Each upper guard post screws down onto a lower one, with a handle ring clamped between them. This part is the upper post's lower end.

- Post: 304 tube, 31.75 mm outside, 28.75 mm inside; the end is closed and later polished.
- Below it lies the ring, 5 mm thick, with a 15.5 mm hole.
- Inside that hole begins an M8 female thread, cut in 304, from 1.5 to 17 mm below the ring's upper face, open at its far end.
- The post's end face must clamp the ring all round.
- The whole post is turned to tighten it, to 10 N m.
- In use, a push at the top of the guard bends each joint with 9 N m.
- 300 a year. The joint is in view and gets wiped with disinfectant.

Since the post itself is turned, the thread can be part of its end: an M8 stud, 16 mm long, on a flange as wide as the tube. One chucking on the lathe makes it all from 304 bar, which welds and polishes like the tube.

Next to the flange the thread gives way to a relief, 2.5 mm wide and 6.3 mm across, so the flange can reach the ring without the thread binding. After a 1 mm lead at the tip, 12.5 mm of full thread remains, about one and a half diameters. A 28.4 mm spigot centres the part in the tube.

The thread below is 304 too, and bare 304 galls on 304. So the stud's thread carries a polyamide locking patch, all round, which parts the flanks while the post is turned and then keeps it from working loose. The patch goes on after the stud is welded in and polished, since the weld's heat would melt it.

The bending adds only 9,000 / 15.9 = 570 N. Tightening governs: 10 N m gives up to about 6.2 kN (nut factor 0.2; friction under the wide flange and the patch's drag may leave less), or 200 MPa in the relief before any twist. Soft 304 yields near 205 MPa, so this torque has to be proven on samples, with the patch on.

CAD program (build123d, mm):

```python
"""Post stud."""

from build123d import *

POST_D = 31.75
POST_WALL = 1.5
INSERT_FLANGE = 2
INSERT_SPIGOT = 6
INSERT_PLAY = 0.35
EDGE_BREAK = 0.5
NOSE_LEAD = 1
POST_STUD_L, RELIEF_D, RELIEF_W = 16, 6.3, 2.5
ON_FLOOR = (Align.CENTER, Align.CENTER, Align.MIN)
HANGING = (Align.CENTER, Align.CENTER, Align.MAX)
INSERT_D = POST_D - 2 * POST_WALL - INSERT_PLAY


def weld_in_end():
    """The flange that closes a post, and the spigot that centres it."""
    with BuildPart() as end:
        Cylinder(POST_D / 2, INSERT_FLANGE, align=ON_FLOOR)
        Cylinder(INSERT_D / 2, INSERT_SPIGOT, align=ON_FLOOR)
        chamfer(end.edges().group_by(Axis.Z)[-1], EDGE_BREAK)
    return end.part


with BuildPart() as stud:
    with Locations((0, 0, -RELIEF_W)):
        Cylinder(8 / 2, POST_STUD_L - RELIEF_W, align=HANGING)  # M8; gets its locking patch after welding, against galling
    chamfer(stud.edges().group_by(Axis.Z)[0], NOSE_LEAD)
    Cylinder(RELIEF_D / 2, RELIEF_W, align=HANGING)
    add(weld_in_end())

result = stud.part
```
